A gas cylinder takes weight off a robot's shoulder, and it hangs between two identical pins. Each robot has two, so 1,000 are needed a year.

Each pin sits in an iron boss, bored 40 H7 right through, about 66 mm long, with a 64 mm spot face at its back. Take that spot face as the datum. The cylinder's bearing eye stands beyond the boss, 40 mm wide and bored 35 mm, with its middle at 92 mm. It must turn freely, with a little side play, and be removable for service while the pin stays in the boss. An M12 screw and a 44 mm washer are available to keep it on.

The cylinder pulls up to 25 kN square to the pin. As the arm moves, its eye turns by up to 37° on one pin and about 170° on the other, day and night, in dust.

The eye hangs beyond its boss, so the pin is a short cantilever under up to 25 kN. I turn it from 42CrMo4, quench and temper it, induction-harden the journal to at least 53 HRC against wear in the dust, and grind the press seat and the journal.

The seat is 40.05 mm, a press fit in the boss, with a 54 mm head against the spot face. It runs on 5.7 mm past the boss, and its shoulder keeps the eye off the iron. The journal is 34.96 mm thick and 40.6 mm long, so a washer screwed against its end leaves the eye 0.3 mm on each side. The cylinder pulls for as long as it holds gas, so prop the arm and let the gas off first; then taking off that one screw frees the eye.

At the shoulder, 25 kN × 20.3 mm = 508 N·m would give 121 MPa on the journal's full thickness. At the boss, 25 kN × 26 mm gives 103 MPa on the thicker part. Less the 2.2 mm that lie over the corner's relief, the eye presses on the journal with 25,000 / (35 × 37.8) = 19 MPa. The M12 hole ends before the shoulder, so the loaded section stays solid.

No wheel can grind a sharp corner between journal and shoulder, so I cut a relief there, 2.5 mm wide, 0.3 mm into the journal and 0.2 mm into the shoulder, with a radius of 0.8 mm. On one pin the pull swings round by about 170°, so the bending there nearly reverses: with a plain corner of 0.2 mm radius the peak would be about 121 × 3.2 = 390 MPa, and the tempered steel endures about 330 MPa. In the relief, 25 kN × 20.5 mm on 34.36 mm gives 129 MPa, and the peak is about 129 × 2.3 = 297 MPa. The relief is hardened with the journal, so that the hard layer doesn't end in that corner.

The part in CadQuery (millimetres):

```python
"""Balancer pin. The boss's spot face is z = 0, and the eye lies toward -z. PIN_SEAT and EYE_Y are places of the spot face and the eye from the robot's middle plane."""

import math
import cadquery as cq

M12_PITCH, M12_CORE = 1.75, 10.2
PIN_SEAT = -80
EYE_Y = -172
EYE_W = 40
PIN_D = 40
PIN_NOSE = 35
PIN_HEAD = 54
PIN_HEAD_T = 6

PIN_SHOULDER, PIN_END = EYE_Y + EYE_W / 2 + 0.3 - PIN_SEAT, EYE_Y - EYE_W / 2 - 0.3 - PIN_SEAT
PIN_PRESS = 0.05
PIN_PLAY = 0.04
PIN_RELIEF = (2.5, 0.3, 0.2, 0.8)  # in the shoulder's corner, hardened with the journal: width, depth in the journal and in the shoulder, radius
PIN_THREAD = 24

nose, body = (PIN_NOSE - PIN_PLAY) / 2, (PIN_D + PIN_PRESS) / 2
width, depth, sink, radius = PIN_RELIEF

pin = (
    cq.Workplane("XZ")
    .moveTo(0, PIN_END)
    .lineTo(nose - 1, PIN_END)
    .lineTo(nose, PIN_END + 1)
    .lineTo(nose, PIN_SHOULDER - width)
    .lineTo(nose - depth, PIN_SHOULDER - width + 4 * depth)
    .lineTo(nose - depth, PIN_SHOULDER + sink - radius)
    .tangentArcPoint((nose - depth + radius, PIN_SHOULDER + sink), relative=False)
    .lineTo(nose - depth + radius + 0.1, PIN_SHOULDER + sink)
    .lineTo(nose + 1, PIN_SHOULDER)
    .lineTo(body - 0.6, PIN_SHOULDER)
    .lineTo(body, PIN_SHOULDER + 2)
    .lineTo(body, 0)
    .lineTo(PIN_HEAD / 2, 0)
    .lineTo(PIN_HEAD / 2, PIN_HEAD_T)
    .lineTo(0, PIN_HEAD_T)
    .close()
    .revolve(360, (0, 0), (0, 1))
)

# The tapped hole in the tip; it ends in the drill's point.
core = M12_CORE / 2
drilled = PIN_THREAD + 3 * M12_PITCH
tip = drilled + core / math.tan(math.radians(59))
pin_hole = (
    cq.Workplane("XZ", origin=(0, 0, PIN_END))
    .polyline([(0, 0), (12 / 2, 0), (12 / 2, PIN_THREAD), (core, PIN_THREAD), (core, drilled), (0, tip)])
    .close()
    .revolve(360, (0, 0), (0, 1))
)

result = pin.cut(pin_hole)
```
